- Holds a drumstick, swings it about 12° and lets a spring throw it at the drum.
- Datum: the pivot, a 4.94 mm journal with 13.4 mm between its stops. At rest the stick rises forward at 23°.
- Drumstick: 7.45 mm shank with an M6 stud 10 mm long; its shoulder is 30.5 mm from the pivot.
- Rest: a rubber sleeve 11 mm across, its axis 32.3 mm in front and 0.6 mm above.
- Trip rollers: 7 mm across, circling at 9.5 mm radius about a shaft 67.5 mm behind and 6.5 mm below. They move down on the near side. Their screw heads begin 3.5 mm outward of the stick's plane.
- Spring: hung 1.5 mm behind and 72 mm above; it pulls 7 N through a ring of 1.2 mm wire and should give 0.12 N m.
- Left and right together: 4,000 a year.

Hub, stick socket and tail lie in one plane, so a zinc die casting parted there makes them in one piece, and it fits left and right. A slide cores the stick's hole. The die also draws along the tail's edges and the ring's hole, which would drag in it if they were square to the parting. So both have 1.5° each way from the parting, as the hub has, which is 0.05 mm on each 2 mm of depth. The hole is narrowest at the parting, where it keeps its 3.2 mm.

The body is 14 mm round where it meets the rest. The stick's shank fits a reamed socket, 7.5 mm across and 6 mm deep, and seats on a small cone. These take the blow's bending, and the M6 thread behind only pulls.

The spring's ring goes through a hole 19 mm behind the pivot and 3 mm above the stick's line. Its lever arm is about 17 mm, so 7 N gives the 0.12 N m. The tail runs on to 61 mm and overlaps the rollers' path by about 5 mm. It is 4 mm thick and passes 1.5 mm from their screw heads. A hub 13 mm long keeps the ball from wandering sideways.

CAD program (CadQuery, mm):

```python
"""Stick holder. The pivot is the origin, x runs along the stick toward the tail and z across the machine; at rest, x falls rearward at 23 degrees."""

import math
import cadquery as cq

DRAFT = 1.5
SHELF_HOLE_D = 3.2
PIVOT_D = 5
HOLDER_NOSE, HOLDER_BACK, HOLDER_D, HOLDER_COLLAR, HOLDER_HUB, HOLDER_HUB_D = 36.5, 13, 14, 15, 6.5, 12
SOCKET_D, SOCKET_DEEP, STICK_SEAT = 7.5, 6, 0.45  # the shank bears in a reamed socket and seats on the drill's cone, which spares its thread
HOLDER_THREAD, HOLDER_DRILLED, HOLDER_CORE, HOLDER_CORE_R = 18.5, 20.5, 23, (2.4, 1.85)
TAIL_T, TAIL_LONG, TAIL_TURN, TAIL_TIP, TAIL_RING = 4, 61, 20.5, 7, (19, 3)


def polar(centre, radius, angle):
    return (centre[0] + radius * math.cos(math.radians(angle)), centre[1] + radius * math.sin(math.radians(angle)))


TAIL_CORNER = polar((0, 0), TAIL_LONG, TAIL_TURN)


def holder_casting():
    """Parts on z = 0; a slide cores the stick's hole."""
    r = HOLDER_D / 2
    body = (
        cq.Workplane("XY")
        .moveTo(-HOLDER_NOSE, 0)
        .lineTo(-HOLDER_NOSE, HOLDER_COLLAR / 2 - 2.5)
        .tangentArcPoint((2.5, 2.5))
        .lineTo(3.5 - HOLDER_NOSE, HOLDER_COLLAR / 2)
        .lineTo(4.5 - HOLDER_NOSE, r)
        .lineTo(-HOLDER_BACK - 2, r)
        .lineTo(3 - HOLDER_BACK, TAIL_T / 2 - 0.5)
        .lineTo(3 - HOLDER_BACK, 0)
        .close()
        .revolve(360, (0, 0, 0), (1, 0, 0))
    )

    knee, heel = (TAIL_RING[0], TAIL_RING[1] + 4.5), polar(TAIL_CORNER, TAIL_TIP, TAIL_TURN - 115)
    points = [(-HOLDER_BACK - 3, -5), (TAIL_RING[0], -4), heel, TAIL_CORNER, knee, (0, 5), (-HOLDER_BACK - 3, 5)]
    outline = cq.Wire.makePolygon([cq.Vector(x, y, 0) for x, y in points], close=True)
    outline = outline.fillet2D(1, [v for v in outline.Vertices() if v.X > heel[0] - 1])
    inset = TAIL_T / 2 * math.tan(math.radians(DRAFT))
    top = outline.offset2D(-inset, "intersection")[0].translate(cq.Vector(0, 0, TAIL_T / 2))
    half = cq.Workplane(obj=cq.Solid.makeLoft([outline, top]))
    tail = half.union(half.mirror("XY"))

    # the ring's hole widens as the outline narrows
    ring = cq.Workplane("XY").center(*TAIL_RING).circle(SHELF_HOLE_D / 2).extrude(TAIL_T, both=True, taper=-DRAFT)
    hub = cq.Workplane("XY").circle(HOLDER_HUB_D / 2).extrude(HOLDER_HUB, both=True, taper=DRAFT)
    core = cq.Solid.makeCone(*HOLDER_CORE_R, HOLDER_CORE, cq.Vector(-HOLDER_NOSE, 0, 0), cq.Vector(1, 0, 0))
    return body.union(tail.cut(ring)).union(hub).cut(cq.Workplane(obj=core))


pivot = cq.Workplane("XY").circle(PIVOT_D / 2).extrude(2 * HOLDER_HUB, both=True)
bore = (
    cq.Workplane("XY", origin=(-HOLDER_NOSE, 0, 0))
    .polyline([
        (0, 0),
        (0, SOCKET_D / 2),
        (SOCKET_DEEP, SOCKET_D / 2),
        (SOCKET_DEEP + STICK_SEAT, 3),
        (HOLDER_THREAD, 3),
        (HOLDER_THREAD, 2.5),
        (HOLDER_DRILLED, 2.5),
        (HOLDER_DRILLED, 0),
    ])
    .close()
    .revolve(360, (0, 0, 0), (1, 0, 0))
)

result = holder_casting().cut(pivot).cut(bore)
```
